A laboratory plate 14.4 mm high stands on a flat table against fences at its left and rear, and a rinse block stands beside it; each must be pushed home from the front and held, by hand and without tools. For each there is an M5 thread in the table, 73 mm in front of the plate and 69 in front of the block's 5 mm high lip, and a knurled knob with an M5 stud, a bearing shoulder 14 across and 1.5 high, and a head 32 across and 3.5 thick. A clear sheet moves 15.9 mm above the table, users want at least 40 mm of retreat for loading, and the yearly need is 60.

A slotted bar under the knob gives both the push and the long retreat. It is milled from 6061-T6, 25 wide and 94 long.

The slot is 5.5 wide, and its end centres lie 26 and 82 mm behind the pushing face. With the plate 73 mm away, the clamp can come 47 mm back and has 9 mm left forward. A recess 9 wide and 1.5 deep runs along the slot, and the knob's 14 mm shoulder bears on both sides of it.

The body is 4.5 thick, so the knob's top stands at 9.5 mm, well under the moving sheet. The nose is 8 high, taller than the block's lip. It would meet the knob's head when fully back, so its rear is hollowed to a 17 mm radius round the 16 mm head. That leaves 1 mm of clearance, and a nose 9 thick in the middle.

Everything is cut from above.

The model, in build123d:

```python
"""Plate clamp. Origin under the middle of the nose that pushes the plate."""

from build123d import *

CLEAR = {2.5: 2.9, 3: 3.4, 4: 4.5, 5: 5.5}
CLAMP_W, CLAMP_L, CLAMP_T, CLAMP_NOSE, CLAMP_NOSE_H, CLAMP_SLOT, CLAMP_RECESS = 25, 94, 4.5, 9, 8, (26, 82), (9, 1.5)
KNOB_D = 32


def block(x0, x1, y0, y1, z0, z1, mode=Mode.ADD):
    with Locations(((x0 + x1) / 2, (y0 + y1) / 2, (z0 + z1) / 2)):
        Box(abs(x1 - x0), abs(y1 - y0), abs(z1 - z0), mode=mode)


def done(part):
    """The finished solid, with its hole table."""
    solid = part.part
    solid.blank, solid.holes = getattr(part, "blank", solid), getattr(part, "holes", [])
    return solid


with BuildPart() as part:
    block(-CLAMP_W / 2, CLAMP_W / 2, -CLAMP_L, 0, 0, CLAMP_NOSE_H)
    with BuildSketch(Plane.XY.offset(CLAMP_T)):
        with Locations((0, -CLAMP_NOSE - CLAMP_L)):
            SlotOverall(2 * CLAMP_L, KNOB_D + 2, rotation=90)
    extrude(amount=CLAMP_NOSE_H, mode=Mode.SUBTRACT)
    for width, depth in (CLAMP_RECESS, (CLEAR[5], CLAMP_T)):
        with BuildSketch(Plane.XY.offset(CLAMP_T)):
            with Locations((0, -sum(CLAMP_SLOT) / 2)):
                SlotCenterToCenter(CLAMP_SLOT[1] - CLAMP_SLOT[0], width, rotation=90)
        extrude(amount=-depth, mode=Mode.SUBTRACT)

result = done(part)
```
